- Lid of a suction duct, and floor of the fan above it; 30,000 a year. The air is at 4,000 Pa below the room's pressure.
- Datum: fan axis x = y = 0; heights from the glass.
- Duct: 38 x 89 mm outside, corners of 7 mm, 2 mm walls ending at 29.6 mm. A 2 mm foam gasket between is to be squeezed to 1.4 mm.
- Impeller neck: outside 25 mm, inside 22.4 mm, its end at 30.5 mm, turning at 30,000 rpm. Little air may slip back round it.
- Fan housing: stands at 33 mm, inner radius 33 mm. It must be centred, or the neck will rub.
- Four screws at 39.5 mm radius, 52° either side of the x axis, go into chassis posts with shoulders at 31 mm, where the lid rests, and 4.4 mm tips that end at 32.6 mm.
- A circuit board at 48 mm needs a screw point at x = -14, y = 41.
- A pressure sensor's silicone tube, 2 mm bore, starts at x = 13, y = 37.5.

Leakage at the neck decides this part. A plain hole would let air slip straight back into the eye, so the neck runs in a trough with 0.5 mm of gap on each side and below. The air has to turn twice to get past. The trough's inner lip leaves a 19 mm way for the main flow.

Such gaps only work if the fan is centred. A low ring on the upper face fits the housing's bore with 0.1 mm of play on the diameter, a fifth of the neck's gap.

The rest is a flat 2 mm plate of moulded ABS, with its underside at 31 mm for the gasket. It reaches 2 mm past the duct all round. Its four 4.6 mm holes slip over the chassis posts, and the fan's own screws clamp it.

A ribbed post carries the board's screw, and a barbed nipple takes the sensor's tube. Both are moulded on, which saves two loose pieces.

The part in CadQuery (millimetres):

```python
"""Duct cover."""

import math
import cadquery as cq

THIN = 2
DRAFT = 0.7
PILOT = 2.3
BOSS = 6
DUCT_W = 38
DUCT_L = 89
DUCT_R = 7
DECK_Z = 31
INLET_D = 26
FAN_R = 35
FAN_LUG_R = 39.5
FAN_LUG_ANGLE = 52
EYE_GAP = 0.5
FAN_PLAY = 0.1
TAP_AT = (13, 37.5)  # the pressure tapping in the duct
HOSE_BORE = 2
BARB_D = 2.9
BARB_RIDGE = 3.15
BARB_BORE = 1.1
BARB_L = 7
BOARD_Z = 48
DECK_POST = (-14, 41)


def lean(height, angle=DRAFT):
    return abs(height) * math.tan(math.radians(angle))


def polar(r, angle):
    return r * math.cos(math.radians(angle)), r * math.sin(math.radians(angle))


def post(x, y, d, root, tip, angle=DRAFT):
    """A round boss or core pin, d across at its tip."""
    return cq.Solid.makeCone(
        d / 2 + lean(tip - root, angle), d / 2, abs(tip - root),
        cq.Vector(x, y, root), cq.Vector(0, 0, tip - root),
    )


def pilot(x, y, mouth, end, d=PILOT):
    """The drafted hole for a thread-forming screw."""
    return post(x, y, d + 0.1 - 2 * lean(end - mouth, 0.5), mouth, end, 0.5)


def rib(x, y, w, h, root, tip):
    """A drafted block, w x h at its tip."""
    more = 2 * lean(tip - root)
    return cq.Workplane("XY", origin=(x, y, root)).rect(w + more, h + more).extrude(tip - root, taper=DRAFT)


def turned(points, origin=(0, 0, 0)):
    """An (r, z) outline revolved about z."""
    return cq.Workplane("XZ", origin=origin).polyline(points).close().revolve(360, (0, 0, 0), (0, 1, 0))


def barb(x, y, root):
    """A barbed nipple for silicone tube of 2 mm bore."""
    outline = [(0, -1), (BARB_D + 0.05, -1), (BARB_D - 0.05, BARB_L - 3), (BARB_RIDGE, BARB_L - 2.7), (BARB_RIDGE, BARB_L - 2.4), (HOSE_BORE + 0.2, BARB_L), (0, BARB_L)]
    return turned([(d / 2, z) for d, z in outline], (x, y, root))


FAN_LUGS = [polar(FAN_LUG_R, a) for a in (FAN_LUG_ANGLE, 180 - FAN_LUG_ANGLE, 180 + FAN_LUG_ANGLE, -FAN_LUG_ANGLE)]
DECK_TOP = DECK_Z + THIN
GASKET_OUT = 2
NECK_R, NECK_T, NECK_Z = INLET_D / 2 - EYE_GAP, 1.3, DECK_Z - 0.5

deck = cq.Workplane("XY", origin=(0, 0, DECK_Z))
p = (
    deck.rect(DUCT_W + 2 * GASKET_OUT, DUCT_L + 2 * GASKET_OUT)
    .extrude(THIN)
    .edges("|Z")
    .fillet(DUCT_R + GASKET_OUT)
    .union(deck.circle(FAN_R + 1.5).extrude(THIN))
    .union(deck.pushPoints(FAN_LUGS).circle(8.4 / 2).extrude(THIN))
    .cut(deck.circle(INLET_D / 2).extrude(THIN))
)

ring = FAN_R - THIN - FAN_PLAY / 2
p = p.union(turned([(FAN_R - 3.4, DECK_TOP), (ring, DECK_TOP), (ring - lean(0.9), DECK_TOP + 0.9), (ring - 0.3, DECK_TOP + 1.2), (FAN_R - 3.3, DECK_TOP + 1.2)]))

p = p.union(cq.Workplane(obj=post(*DECK_POST, BOSS, DECK_TOP, BOARD_Z))).union(barb(*TAP_AT, DECK_TOP))
for w, h in ((11, 1.2), (1.2, 9.4)):
    p = p.union(rib(*DECK_POST, w, h, DECK_TOP, DECK_TOP + 5))
p = p.cut(cq.Workplane(obj=pilot(*DECK_POST, BOARD_Z, DECK_TOP + 0.5)))

# The way through the nipple, cored from both ends
z0, z1 = DECK_Z, DECK_TOP + BARB_L
for z in (z0, z1):
    p = p.cut(cq.Workplane(obj=post(*TAP_AT, BARB_BORE, z, (z0 + z1) / 2, 0.5)))

# The impeller's neck runs in a trough, which keeps the air from slipping back round it
r, lip, floor = INLET_D / 2, NECK_R - NECK_T - EYE_GAP, NECK_Z - 0.5
trough = (
    turned([(r, DECK_Z), (r, floor), (lip, floor), (lip - 0.05, DECK_TOP), (lip - 1.15, DECK_TOP), (lip - 1.2, floor - 1.4), (r + 1.4, floor - 1.4), (r + 1.5, DECK_Z)])
    .faces("<Z")
    .edges()
    .fillet(1)
)
p = p.union(trough)

# Screw holes in the lugs, with a 0.3 lead-in from below
p = (
    p.copyWorkplane(cq.Workplane(cq.Plane((0, 0, DECK_Z), (1, 0, 0), (0, 0, -1))))
    .pushPoints(FAN_LUGS)
    .cskHole(4.6, 4.6 + 2 * 0.3, 90)
)

result = p
```
